When a weak knee starts to fold in a walking exoskeleton, the shin presses forward against a padded shell. Design that shell; 80 a year are needed.

Datum: middle of the shin's width and of the pad's height; fore and aft, the axis of the leg's tube.

- Shins up to 110 mm wide, with an 8 mm foam lining inside the shell.
- Load: 625 N forward, normally spread over the shell, at worst all on its upper half.
- In front it is held by a flat mount, 30 mm wide and 74 mm high, its back face 80 mm ahead of the datum, at two points 46 mm apart, one above the other. Nothing hard may stand toward the shin there.
- Two straps, 50 mm wide and 4 mm thick, go round shell and calf, centred 44 mm above and below the middle.
- The leg's tube begins 81 mm to one side, and the straps must pass between. Its bracket, 34 mm high and level with the middle, begins at 77 mm.
- Worn over trousers: no sharp corners.

The shell is a bent strip of even thickness: 2.5 mm 6061-T6, cut on the laser, rolled and drilled in a jig. No press tool is needed.

It is 136 mm wide outside. Inside the lining that leaves 115 mm for the shin, and beside the tube 13 mm for the strap. The bracket lies between the two straps, 9 mm clear of the shell. The front is flat for 40 mm, so the mount beds fully, then turns back with a 48 mm outside radius. A height of 134 mm backs most of both straps. The four free corners have 12 mm radii.

Each side carries 625 × 53 / 136 = 244 N beyond the mount, centred 26.5 mm from its edge. That bends a section of 134 × 2.5² / 6 = 140 mm³ to 46 MPa on average. At the worst spot I estimate 88 MPa, and 140 with all the load on the upper half, both still to be tested, against a yield of 276.

Two 7.1 mm holes take clinched standoffs that finish flush inside.

The model, in FreeCAD:

```python
"""Shin shell. Its origin is the brief's datum; x runs across the shin, y backward and z up."""

import FreeCAD as App
import Part
from FreeCAD import Vector
from math import cos, radians

SHIN_FRONT = -80
SHELL_HALF, SHELL_CORNER = 68, 48
SHELL_THICK = 2.5
Y = Vector(0, 1, 0)
Z = Vector(0, 0, 1)


def band(outer, inner, width, tip):
    """A bent strip between two lines in (x, y), its width along z, its ends rounded by tip."""
    first = Part.LineSegment(inner[0].StartPoint, outer[0].StartPoint)
    last = Part.LineSegment(outer[-1].EndPoint, inner[-1].EndPoint)
    outline = [*outer, last, *inner[::-1], first]
    face = Part.Face(Part.Wire([piece.toShape() for piece in outline]))
    face.translate(Z * (-width / 2))
    strip = face.extrude(Z * width)
    end = outer[0].StartPoint.y
    tips = [
        e for e in strip.Edges
        if abs(e.CenterOfMass.y - end) < 1e-3 and abs(abs(e.CenterOfMass.z) - width / 2) < 1e-3
    ]
    return strip.makeFillet(tip, tips)


STANDOFF_D = 7.1
SHELL_SCREWS = (-23, 23)


def shin_curve(inset, end):
    half, r = SHELL_HALF - inset, SHELL_CORNER - inset
    front = SHIN_FRONT + inset
    x, y = half - r, front + r
    d = r * cos(radians(45))
    return [
        Part.LineSegment(Vector(-half, end, 0), Vector(-half, y, 0)),
        Part.Arc(Vector(-half, y, 0), Vector(-x - d, y - d, 0), Vector(-x, front, 0)),
        Part.LineSegment(Vector(-x, front, 0), Vector(x, front, 0)),
        Part.Arc(Vector(x, front, 0), Vector(x + d, y - d, 0), Vector(half, y, 0)),
        Part.LineSegment(Vector(half, y, 0), Vector(half, end, 0)),
    ]


def make_shin_shell():
    strip = band(shin_curve(0, -18), shin_curve(SHELL_THICK, -18), 134, 12)
    holes = [
        Part.makeCylinder(STANDOFF_D / 2, SHELL_THICK + 1, Vector(0, SHIN_FRONT - 0.5, z), Y)
        for z in SHELL_SCREWS
    ]
    return strip.cut(holes)


result = make_shin_shell()
Part.show(result)
```
